- Job: the hollow centre of a robot joint's drive. It centres the next link, carries a position ring at the rear and lets the cable harness through.
- Datum: the drive's output face is z = 0; the rear is negative.
- Output bearing's inner ring: bore 15.94 mm, z = −9.5 to 0. The part turns with it.
- Gear cup behind it: bore 16.00, z = −15.5 to −9.5. It is fitted after the bearing ring.
- Next link: a 16 mm H7 bore, at least 5 mm deep, in front of z = 0.
- Motor shaft round the part: bore 12, z = −40 to −16.3, turning at up to 5,000 rpm.
- Position ring, magnetic: bore 11.04, z = −41.3 to −40.3. A circuit board starts at z = −42.2.
- Harness: 2.5 mm thick, with loose leads to thread.
- The joint's 85 N m passes through screws outside this part.
- 120,000 a year.

No joint torque passes through this part, so aluminium 6061-T6 is strong enough. It also leaves the magnetic ring's field alone. Every surface is round about one axis, so it is turned from bar.

The front is 15.96 mm in diameter from z = −15.5 to +2.5. That one diameter does three jobs: it is 0.02 tight in the bearing ring, and 0.04 loose in both the gear cup and the next link. The shaft can therefore be pressed into the bearing first and then slid into the gear without force. It stands 2.5 mm proud to centre the link.

Behind that it steps down to an 11 mm tube, which leaves 0.5 mm all round inside the spinning motor shaft. The tube ends at z = −41.3, level with the ring and 0.9 mm short of the board. An 8.5 mm bore leaves a 1.25 mm wall and room to thread the leads. Leads of 0.3 mm on the fitted edges start the press and the slides.

The harness twists and rubs at the bore's two mouths as the joint turns, and a sharp edge there can cut its insulation. Both mouths are therefore rounded to a 0.5 mm radius; at the rear that still leaves 0.45 mm of flat end inside the lead.

The part in FreeCAD (millimetres):

```python
"""Medium output shaft."""

import FreeCAD as App
import Part
from FreeCAD import Vector

MEDIUM = dict(pilot=16, hub_end=-15.5, tube=(8.5, 11), rotor_end=-40, ring=1)
PILOT = 2.5
PILOT_PLAY = 0.04
LEAD = 0.3
MOUTH = 0.5  # the radius at both ends of the bore, where the harness rubs


def turned(profile):
    """A solid of revolution about Z from (radius, z) corners."""
    points = [Vector(r, 0, z) for r, z in profile]
    face = Part.Face(Part.makePolygon(points + points[:1]))
    return face.revolve(Vector(0, 0, 0), Vector(0, 0, 1), 360)


def output_shaft_profile(s):
    pilot, (bore, tube), end = (s["pilot"] - PILOT_PLAY) / 2, (d / 2 for d in s["tube"]), s["rotor_end"] - s["ring"] - 0.3
    return [(bore, end), (tube - LEAD, end), (tube, end + LEAD), (tube, s["hub_end"]), (pilot - LEAD, s["hub_end"]), (pilot, s["hub_end"] + LEAD), (pilot, PILOT - LEAD), (pilot - LEAD, PILOT), (bore, PILOT)]


shaft = turned(output_shaft_profile(MEDIUM))
bore = MEDIUM["tube"][0] / 2
mouths = [e for e in shaft.Edges if isinstance(e.Curve, Part.Circle) and abs(e.Curve.Radius - bore) < 1e-4]  # the smallest circles are the bore's mouths
shaft = shaft.makeFillet(MOUTH, mouths)

result = shaft
Part.show(result)
```
